- Carries a drone's propeller motor and lets it tilt ±11.5° on a cross axle. 300 a year.
- Datum: the motor's mounting face and its axis.
- Motor: four M3 screws on a 25 mm circle; keep a 10 mm circle clear in the middle.
- Axle: 6 mm diameter, 35 mm long, centred 10 mm ahead of the mounting face. It has an M3 thread in each end.
- The axle turns in a fixed fork between its ends, 32.6 mm wide. The fork's ears have a 7 mm radius about the axle. Outside each ear lies the flange of its bush, 12 mm across and 1 mm thick.
- A pushrod's clevis takes a 1.6 mm pin 20 mm below the axle, 18.5 mm to one side of the motor's axis. Its slot is 2.3 mm wide.
- Loads: 40 N of thrust, 1.4 N m of motor torque, and up to 62 N from the pushrod.
- Vibration, damp air.

The motor needs a flat seat, and the axle needs a cheek at each end. That is a channel: one laser-cut blank of 2 mm 5052 with two bends, anodised. This alloy bends to a 2 mm inside radius without cracking.

The inside width is 35 mm, so the cheeks close on the axle's ends and screw to them. They are 16 mm deep. The back's inner face lies 8 mm from the axle, which clears the fork's 7 mm ears by 1 mm at every angle, and by 0.7 mm where the bends begin. The bushes' flanges make the fork 34.6 mm wide, which leaves 0.2 mm to each cheek and its bend. A height of 28 mm leaves 3.5 mm of metal outside the motor's holes.

One cheek runs on into a horn, 6 mm wide, for the pushrod, so no separate lever has to be fastened on. At 62 N, 6 mm beyond the cheek's edge, the horn sees 372 / 12 = 31 MPa. The clevis pin's hole is drilled for a close fit.

CAD program (CadQuery, mm):

```python
"""Motor bracket. A channel: the motor stands on z = 0, the flanges point forward and are screwed to the axle's ends.."""

import cadquery as cq

TE = 1372
M3_CLEAR = 3.4
PIVOT_Y = TE - 10  # each motor tilts about this line, to steer in hover
VECTOR_HORN = 20
AXLE_L, BRACKET_H, BRACKET_L, BRACKET_T, BRACKET_R = 35, 28, 16, 2, 2
BRACKET_W, BRACKET_CORNER, BRACKET_HOLE, HORN_R, CLEVIS_PIN = AXLE_L + 2 * BRACKET_T, 3, 11, 3, 1.65
MOTOR_PCD = 25
SIDES = (1, -1)  # left and right


def channel(width):
    """A bent channel: its back lies on z = 0, its flanges point to -z."""
    base = cq.Workplane("XY", origin=(0, 0, -50))
    outer = (
        base.box(width, 2 * BRACKET_H, 50, centered=(True, True, False))
        .edges("|Y and >Z")
        .fillet(BRACKET_R + BRACKET_T)
    )
    inner = (
        base.box(width - 2 * BRACKET_T, 2 * BRACKET_H, 50 - BRACKET_T, centered=(True, True, False))
        .edges("|Y and >Z")
        .fillet(BRACKET_R)
    )
    return outer.cut(inner)


def bracket_flange(horn, length):
    """Across the bracket (positive is down in the aircraft), and forward from the motor's base."""
    flange = (
        cq.Workplane("YZ")
        .center(0, -BRACKET_L / 2)
        .rect(BRACKET_H, BRACKET_L)
        .extrude(length)
        .edges("|X and <Z")
        .fillet(BRACKET_CORNER)
    )
    pivot = cq.Workplane("YZ", origin=(0, 0, PIVOT_Y - TE))
    if horn:
        flange = flange.union(
            pivot.center(VECTOR_HORN / 2, 0).slot2D(VECTOR_HORN + 2 * HORN_R, 2 * HORN_R).extrude(length)
        )
        flange = flange.cut(pivot.center(VECTOR_HORN, 0).circle(CLEVIS_PIN / 2).extrude(length))
    return flange.cut(pivot.circle(1.6).extrude(length))


bracket = cq.Workplane("XY")
for s in SIDES:
    bracket = bracket.add(bracket_flange(s > 0, s * BRACKET_W))

result = (
    bracket.combine()
    .intersect(channel(BRACKET_W))
    .copyWorkplane(cq.Workplane("XY"))
    .pushPoints([(0, 0)])
    .hole(BRACKET_HOLE, BRACKET_T)
    .polarArray(MOTOR_PCD / 2, 45, 360, 4)
    .hole(M3_CLEAR, BRACKET_T)
)
```
